A motor starter's overload relay needs a part in each of its three phases that turns heat into movement: 2.3 mm to the left for a rise of 68 K when it bows freely. It also has to push a trip slide with up to about 1 N; the relay's setting allows a further 0.7 mm for flex and play from strip to latch. It hangs against the left face of a brass flange, 8 mm high and 7.3 mm wide; measured down from that flange's lower edge, a heater ribbon on the flange's side feeds in 25 A between 21.5 and 25.5 mm, the 1.2 mm thick slide is centred at 47.5 mm, and the floor of the case is at 50.5 mm. The current leaves through the flange, the air ranges from -5 to +55 °C, a stalled motor brings 180 A for some seconds, and the yearly need is 150,000.

Length and thickness set the movement. A bimetal strip 1 mm thick, free over the 47.5 mm from flange to slide, bows 15e-6 × 47.5² / 1 = 0.034 mm/K, and 68 K gives the 2.3 mm asked for. Pushing with 1 N bends it back by 47.5³ / (3 × 170,000 × 7 × 1³ / 12) = 0.36 mm, taking 170 GPa for the bimetal; that is about half of the 0.7 mm allowed for flex and play. 

The strip is 7 mm wide, which suits the flange and gives 25 / 7 = 3.6 A/mm². Pushing with 1 N bends it at the root with 47.5 / (7 × 1² / 6) = 41 MPa.

Its full length is 56 mm: 6.5 mm lies on the flange for spot welds, and the free end reaches 1.4 mm below the slide, so it stays engaged as it leans. The layer that expands more faces the flange.

It is a plain blank with 0.6 mm corners, cut along the strip. Blanks are heat-stabilised lying free, before welding, so that stresses from blanking don't shift the setting later.

The model, in CadQuery:

```python
"""Bimetal. Bows 0.034 a kelvin at the slide. Origin: on its middle line, 53 below the flange's lower edge; Z points up and the flange is on the +X side."""

import cadquery as cq

STRIP_W = 7
STRIP_T = 1
STRIP_ROOT = 53
STRIP_LAP = 6.5
BLADE_Z = (3.5, 42)


strip = (
    cq.Workplane("XY", origin=(0, 0, BLADE_Z[0]))
    .box(STRIP_T, STRIP_W, STRIP_ROOT + STRIP_LAP - BLADE_Z[0], centered=(True, True, False))
    .edges("|X")
    .fillet(0.6)
)

result = strip
```
